Cables cross just above the tyre of a drive wheel. They need a barrier between them and the tread.

Datum: the top of the tread, on the wheel's middle plane.
- Two ledges, 3 mm up, carry the part. They run from 55 to 66 mm ahead of and behind the datum, with M4 threads at ±60 and 16 mm either side of the plane.
- Below the ledges the blocks close in to 55.
- Side plates stand 40 mm either side of the plane. At the rear one, cables come in over a sill 6.6 mm below the datum. The front one has the same sill, over which the brake cable, 6 mm thick, and a sensor cable of 2.4 mm come in; its outer face has M5 threads for clips.
- For a tyre change the tyre, 60 mm wide at the tread, is drawn off to the front under the part, which stays on.
- Damp and dust; loads are those of loose cables. 200 a year.

There are only 3 mm between ledge and tread, so the guard has to be flat underneath. Stainless sheet of 1.5 mm, cut by laser and bent, resists damp without paint that cables would rub off. Sharp cut edges could chafe the cables, so the blank is brushed on both faces before it is bent, until every edge is rounded by 0.3 mm. The model shows this on the ends of the skirts, which the cables cross.

The middle is 108 mm long and fits between the blocks. Tabs 48 mm wide reach out to 65.5 mm and lie on the ledges, each with two 4.5 mm holes.

Cables come in low on both sides, but the skirts differ. The rear one is 12 mm long and bent down by 45°; it ends 5.8 mm below the top of the tread and shields the cables at that sill. The front skirt must let the tyre out. It is bent by only 10° over 9.5 mm, drops 1.6 mm, and leaves 1.4 mm over the tread. The slight bend still stiffens the edge. It leaves 8 mm open down to the front sill, where a slack loop of the brake or sensor cable could get through to the tyre: both must be clipped to the front plate without slack before the wheel runs.

The model, in build123d:

```python
"""Tyre guard. The origin is on its underside, 3 mm above the datum; X runs the way the wheel rolls, +Y toward the rear plate."""

from build123d import *

CLEARANCE = {3: 3.4, 4: 4.5, 5: 5.5, 6: 6.6, 8: 9, 10: 11}
GUARD_T, GUARD_BEND_R, GUARD_HALF, GUARD_FLAT, GUARD_TAB, GUARD_EDGE = 1.5, 1.5, 54, 28.5, 24, 0.3
GUARD_SKIRTS = [(1, 12, 45), (-1, 9.5, 10)]  # side, length, angle; the front one stays above the tread, so that the tyre draws off under it
LEDGE_X = 66
GUARD_SCREW_AT = (60, 16)
GUARD_SCREWS = [(a * GUARD_SCREW_AT[0], b * GUARD_SCREW_AT[1]) for a in (1, -1) for b in (-1, 1)]

with BuildPart() as piece:
    with BuildSketch(Plane.YZ):
        with BuildLine():
            for level in (0, GUARD_T):
                Line((-GUARD_FLAT, level), (GUARD_FLAT, level))
            for side, length, angle in GUARD_SKIRTS:
                inner = JernArc((side * GUARD_FLAT, 0), (side, 0), GUARD_BEND_R, -side * angle)
                outer = JernArc((side * GUARD_FLAT, GUARD_T), (side, 0), GUARD_BEND_R + GUARD_T, -side * angle)
                skirt = (inner % 1) * length
                Polyline(inner @ 1, inner @ 1 + skirt, outer @ 1 + skirt, outer @ 1)
        make_face()
    extrude(amount=GUARD_HALF, both=True)
    Box(2 * LEDGE_X - 1, 2 * GUARD_TAB, GUARD_T, align=(Align.CENTER, Align.CENTER, Align.MIN))
    with Locations(GUARD_SCREWS):
        Hole(CLEARANCE[4] / 2)
    for end in (0, -1):  # every cut edge is brushed round; those that the cables cross are drawn so
        fillet(piece.faces().sort_by(Axis.Y)[end].edges().filter_by(Axis.X), GUARD_EDGE)

result = piece.part
```
